Hoses and a cable leave a barge's deck over a curved steel bed. This part is the guard along each edge that keeps them on it.

- Datum: the point on the bed's top face where the curve begins. Inboard of it the bed is flat for 80 mm. Outboard it curves down at 340 mm radius through 105°.
- The bed is 220 mm wide. The guards' centre lines lie 95 mm either side of its middle.
- The lines reach 72.5 mm from the middle, and the thickest is 35 mm across. They must not be pinched.
- The hanging lines weigh under 300 N and may drag sideways with all of it.
- They rub on the guard all day, so it may have no edge toward them.
- Wet, outdoors; 24 a year.

Lines that rub need a round face, so I use tube: 33.7 × 2.6 mm in S235, a common size that welds straight onto the bed. Its middle stands 16.9 mm above the bed, almost level with the middle of a 35 mm hose, so the hose meets it at its fullest point and doesn't climb. Toward the lines it leaves 95 − 16.85 − 72.5 = 5.6 mm.

The tube lies on the bed, so its centre line follows the same curve at 340 + 16.85 = 356.85 mm radius. That is over ten tube diameters, an easy bend. An 80 mm straight lead-in and one 105° bend match the bed from end to end, and one bend in one plane means the same piece serves both edges. The 300 N drag is small for a tube welded along its length.

Open ends, cut square, would each have a sharp rim. At the outboard end the tube's middle has curved back only 356.85 × (1 − cos 15°) = 12.2 mm from the vertical, so hanging lines that drag sideways would still bear on that rim. So each end has a domed steel cap, half a hollow ball 33.7 mm across and 2.6 mm thick, butt-welded on all round and ground smooth. It stands 16.85 mm past the bed's end and has no edge toward the lines. The caps seal the tube, so the rail is painted and never hot-dip galvanised: in the bath, the trapped air could burst it.

The part in CadQuery (millimetres):

```python
"""Chute rail. The origin is on the tube's centre line where the curve begins, 16.85 above the bed's top face; x points outboard, z up."""

from math import cos, radians, sin
import cadquery as cq

CHUTE_R = 340
CHUTE_WRAP = 105
CHUTE_LAP = 80
CHUTE_RAIL = (33.7, 2.6)
CHUTE_RAIL_R = CHUTE_R + CHUTE_RAIL[0] / 2


def polar(r, angle, centre=(0, 0)):
    return centre[0] + r * cos(radians(angle)), centre[1] + r * sin(radians(angle))


# half a hollow ball, flush with the tube inside and out
cap = (
    cq.Workplane("XY")
    .sphere(CHUTE_RAIL[0] / 2, angle1=0)
    .cut(cq.Workplane("XY").sphere(CHUTE_RAIL[0] / 2 - CHUTE_RAIL[1]))
)

middle = polar(CHUTE_RAIL_R, 90 - CHUTE_WRAP / 2, (0, -CHUTE_RAIL_R))
tip, way = polar(CHUTE_RAIL_R, 90 - CHUTE_WRAP, (0, -CHUTE_RAIL_R)), polar(1, -CHUTE_WRAP)

path = cq.Workplane("XZ").moveTo(-CHUTE_LAP, 0).lineTo(0, 0).threePointArc(middle, tip)
rail = (
    cq.Workplane("YZ", origin=(-CHUTE_LAP, 0, 0))
    .circle(CHUTE_RAIL[0] / 2)
    .circle(CHUTE_RAIL[0] / 2 - CHUTE_RAIL[1])
    .sweep(path)
)

# A cap on each end, so that no rim faces the lines; they are welded on and ground smooth
for end in (
    cq.Plane((-CHUTE_LAP, 0, 0), (0, 1, 0), (-1, 0, 0)),
    cq.Plane((tip[0], 0, tip[1]), (0, 1, 0), (way[0], 0, way[1])),
):
    rail = rail.union(cq.Workplane(obj=cap.val().moved(cq.Location(end))))

result = rail
```
